An in-line electric actuator lifts one side of a patient chair. Its housing holds motor, screw bearing and end caps in line, and carries the pull between them.

Heights z are from the actuator's lower end.

- The end caps' flanges close the housing at z 6 and z 462.
- Inside pass a 36 mm gear motor and, beside it, 1.2 mm leads. Caps, bearing block and motor mount will be turned to suit the bore.
- These four parts have M3 threads in opposite pairs, along ±y, at z 25, 251, 314.5 and 454. The screws' heads are 5.5 mm across and 3 mm high, and seat 19.2 mm from the axis.
- A clamp with a 45.2 mm bore slides on and grips at z 20 to 55, over one pair of heads.
- The pull is 1,200 N at most, from z 251 to z 454.
- 24 a year, indoors.

The clamp's bore asks for 45 mm outside. The motor with a lead on either side would need 38.4 mm inside. Drawn 6063-T6 tube of 45 x 2.5 mm has a 40 mm bore and fits both, so I saw it to 456 mm and drill it. The inner parts can be turned with play for the raw bore.

The eight holes are 5.8 mm, large enough for the screws' heads and not just their threads. Each head then stands in the wall like a dowel and carries the pull itself. Its top lies 22.2 mm from the axis, inside the tube's 22.5 mm, so the clamp slides over it.

Two heads share 1,200 N. Each bears on 5.5 x 2.2 mm of wall, at about 50 MPa. The tube beside a pair of holes has 305 mm² and sees only 4 MPa.

CAD program (CadQuery, mm):

```python
"""Actuator tube."""

import cadquery as cq

ACT_D = 45
ACT_L = 468
ACT_WALL = 2.5
CAP_FLANGE = 6
ACT_BORE = ACT_D - 2 * ACT_WALL
STROKE = 180
LOWER_CAP_H = 30
NUT_L = 35
BLOCK_Z = LOWER_CAP_H + STROKE + NUT_L
BLOCK_H = 65
MOUNT_PILOT = 3
MOUNT_H = 12
BLOCK_TOP = BLOCK_Z + BLOCK_H
MOUNT_Z = BLOCK_TOP - MOUNT_PILOT
MOTOR_Z = MOUNT_Z + MOUNT_H
TOP_CAP_Z = 446
TUBE_SCREW_Z = {"lower cap": 25, "block": BLOCK_Z + 6, "mount": (BLOCK_TOP + MOTOR_Z) / 2, "top cap": TOP_CAP_Z + 8}
TUBE_SCREW_HOLE = 5.8

tube_holes = (
    cq.Workplane("XZ")
    .pushPoints([(0, z) for z in TUBE_SCREW_Z.values()])
    .circle(TUBE_SCREW_HOLE / 2)
    .extrude(ACT_D, both=True)
)

tube = (
    cq.Workplane("XY", origin=(0, 0, CAP_FLANGE))
    .circle(ACT_D / 2)
    .circle(ACT_BORE / 2)
    .extrude(ACT_L - 2 * CAP_FLANGE)
    .cut(tube_holes)
)

result = tube
```
